A guide robot looks around with a small dome lidar that must stand above its chassis plate and show through the body cover. This part carries it.

- Datum: top of the chassis plate, under the lidar's axis; z up.
- Chassis: two M4 threads at y = ±30 mm.
- Lidar: 190 g, flat base 50 mm across at z = 49 mm, M3 threads 7 mm deep at x = ±18 mm.
- A 4 mm lead leaves the middle of the lidar's base and must come out toward +x, about 16 mm above the plate.
- The lidar must be exchangeable once the stand is on the bench.
- Indoor air, up to about 50 °C inside the base; shocks from door sills.
- 150 a year.

The load is only 190 g, so the shape follows the lead and the screws. PA12 sintered from powder allows a hollow column with a flared head in one piece, without tooling for 150 a year.

A 5 mm foot takes the two M4 screws. From it rises a column 26 mm across, which flares to 46 mm under the lidar. The 21 mm bore gives the lead room to turn, and an 8 mm side hole at 16 mm height lets it out toward +x.

The M3 screws come from below. Their 6.2 mm wells start 14.9 mm from the axis, outside both the column's 13 mm radius and the foot's 14 mm, so a driver reaches them straight. The lead comes out right below the screw at x = +18 mm, and is held aside while that one is put in or taken out. Under each head 3 mm of material stays, and an M3 × 8 screw then has 5 mm in the lidar.

CAD program (build123d, mm):

```python
"""Lidar stand."""

import math
from build123d import *

METRIC = {2: (0.4, 3.8, 1.5, 2.4, 4.2), 2.5: (0.45, 4.5, 2, 2.9, 5.2), 3: (0.5, 5.5, 2.5, 3.4, 6.2), 4: (0.7, 7, 3, 4.5, 8),
          5: (0.8, 8.5, 4, 5.5, 9.5), 6: (1, 10, 5, 6.6, 11), 8: (1.25, 13, 6, 9, 14)}
X, Y, Z = Vector(1, 0, 0), Vector(0, 1, 0), Vector(0, 0, 1)
UP, DOWN = (Align.CENTER, Align.CENTER, Align.MIN), (Align.CENTER, Align.CENTER, Align.MAX)


def seat(origin, axis, toward=None):
    """A frame whose z is axis and whose -y points toward."""
    axis = Vector(axis)
    toward = toward or (Y if abs(axis.Y) < 0.9 else Z)
    return Location(Plane(origin, x_dir=axis.cross(Vector(toward)), z_dir=axis))


def half_section(*corners):
    """The face to revolve about z: corners are (diameter, z) or (diameter, z, chamfer)."""
    spots, points = [Vector(c[0] / 2, 0, c[1]) for c in corners], []
    for k, (corner, here) in enumerate(zip(corners, spots)):
        near = (spots[k - 1], spots[(k + 1) % len(spots)])
        points += [here + (p - here).normalized() * corner[2] for p in near] if len(corner) > 2 else [here]
    return Face(Wire.make_polygon(points))


def paddle(plane, *circles):
    """The outline that a band drawn round the circles (u, v, radius), taken anticlockwise, makes on plane."""
    touch, edges = [], []
    for (u0, v0, r0), (u1, v1, r1) in zip(circles, circles[1:] + circles[:1]):
        touch.append(math.atan2(v1 - v0, u1 - u0) - math.acos((r0 - r1) / math.hypot(u1 - u0, v1 - v0)))
    on = lambda c, a: Vector(c[0] + c[2] * math.cos(a), c[1] + c[2] * math.sin(a))
    for k, circle in enumerate(circles):
        start, sweep = touch[k - 1], (touch[k] - touch[k - 1]) % math.tau
        edges.append(Edge.make_three_point_arc(on(circle, start), on(circle, start + sweep / 2), on(circle, start + sweep)))
        edges.append(Edge.make_line(on(circle, touch[k]), on(circles[(k + 1) % len(circles)], touch[k])))
    return plane * Face(Wire(edges))


def rod(d, start, axis, length):
    return Solid.make_cylinder(d / 2, length, Plane(start, z_dir=axis))


def drill(d, depth):
    """A hole down from each current location."""
    Cylinder(d / 2, depth, align=DOWN, mode=Mode.SUBTRACT)


DECK_Z = 75
DECK_T = 12
DECK = DECK_Z + DECK_T
LIDAR_Z = 136
LIDAR_FEET = ((0, -30), (0, 30))

high = LIDAR_Z - DECK
with BuildPart() as stand:
    extrude(paddle(Plane.XY, (*LIDAR_FEET[0], 6), (0, 0, 14), (*LIDAR_FEET[1], 6)), 5, dir=Z)
    revolve(half_section((0, 0), (26, 0), (26, high - 16), (46, high - 4), (46, high), (0, high)), Axis.Z)
    add([rod(21, (0, 0, 0), Z, high), rod(8, (0, 0, 16), X, 20)], mode=Mode.SUBTRACT)
    with Locations(*[(*p, 5) for p in LIDAR_FEET]):
        drill(METRIC[4][3], 5)
    with Locations(*[seat((x, 0, high - 3), -Z) for x in (-18, 18)]):
        drill(METRIC[3][3], 3)
        Cylinder(METRIC[3][4] / 2, 16, align=UP, mode=Mode.SUBTRACT)

result = stand.part
```
